- The cushion between a wearer's shin and the cuff of a powered leg.
- Datum: the middle of the cuff plate's inner face.
- The plate is 130 mm high. Inside, it has a 30 mm flat with 40° of 47 mm radius at each side.
- Beyond the plate, a metal band carries on round one side of the leg at 50 mm radius.
- Six rivet heads, 7 mm across and 2.4 high, stand up from the plate within 8 mm of its centreline and 42 of mid-height.
- Force: 350 N steady, 600 N at peak, on skin that may have no feeling.
- Sweat; wiped between patients.
- 120 a year, plus spares.

Skin without feeling can't warn of a hard edge, so the pad reaches past the plate on every side. It is 140 mm high, 5 mm more than the plate above and below. It wraps 80° to each side where the plate stops at 40°, and so covers the start of the metal band too.

I use closed-cell foam, which doesn't soak up sweat and can be wiped. It is 6 mm thick. A plain back would leave 3.6 mm over the 2.4 mm rivet heads, and that isn't enough: when the shin presses the pad level, the foam over the heads would be squeezed 2.4 mm more than the foam round them, 40% of its thickness, and make six hard spots. So the pad's back has six pockets, 10 mm across and 4 deep, which clear the heads by 1.6 mm: four at 8 mm to each side of the centreline and 13 above and below mid-height, and two on the centreline at 42 above and below. A punched 4 mm sheet faced with a plain 2 mm one gives them. The 2 mm of foam over a head is squeezed by a smaller share than the foam round it, until that has lost 2.4 mm. Past the plate the pad has only the two calf straps 3 mm behind it, and on one side the band, so I count only what the plate backs. Seen from the front that is about 83 mm wide and 130 high, less 5 cm² of pockets, so 600 N spreads to some 58 kPa on average.

The blank is a rectangle, cut flat and shaped over a form, then bonded into the plate. It has no hand, even with the pockets, so a worn one is quickly replaced.

CAD program (FreeCAD, mm):

```python
"""Shin pad.

The datum, the middle of the plate's inner face, lies at X 87, Y 71, Z 0.
X points from the leg to the plate, Z along the leg.
"""

import math
import FreeCAD as App
import Part
from FreeCAD import Vector

X = Vector(1, 0, 0)
Z = Vector(0, 0, 1)


def polar(radius, angle):
    return Vector(radius * math.cos(math.radians(angle)), radius * math.sin(math.radians(angle)), 0)


def span(size, middle=0.0):
    return middle - size / 2, middle + size / 2


def side(radius):
    """One face of the bent section in XY: a bend, a flat and a bend, with the section's first and last points."""
    first = [SHIN_BEND + polar(radius, angle) for angle in (-80, -40, 0)]
    last = [SHIN_BEND + Vector(0, FLAT, 0) + polar(radius, angle) for angle in (0, 40, 80)]
    edges = [
        Part.Arc(*first).toShape(),
        Part.LineSegment(first[-1], last[0]).toShape(),
        Part.Arc(*last).toShape(),
    ]
    return edges, first[0], last[-1]


def bent(zs):
    """Extrudes the bent section between two heights."""
    near, near_start, near_end = side(41 + T)
    far, far_start, far_end = side(41)
    section = Part.Wire(
        near
        + [Part.LineSegment(near_end, far_end).toShape()]
        + far[::-1]
        + [Part.LineSegment(far_start, near_start).toShape()]
    )
    section.translate(Z * zs[0])
    return Part.Face(section).extrude(Z * (zs[1] - zs[0]))


CUFF_T = 6
SHIN_R = 50
SHIN_BEND = Vector(40, CUFF_T + SHIN_R, 0)  # the centre of the band's first bend
T = 6
FLAT = 30
PLATE_X, SHIN_MIDDLE = SHIN_BEND.x + 47, SHIN_BEND.y + 15  # the datum
POCKET_D, POCKET_DEPTH = 10, 4  # for rivet heads 7 across and 2.4 high
POCKETS = [(y, z) for y in span(16, SHIN_MIDDLE) for z in span(26)] + [(SHIN_MIDDLE, z) for z in span(84)]
width = 140

pad = bent(span(width))
pockets = [
    Part.makeCylinder(POCKET_D / 2, POCKET_DEPTH, Vector(PLATE_X - POCKET_DEPTH, y, z), X)
    for y, z in POCKETS
]

result = pad.cut(pockets)
Part.show(result)
```
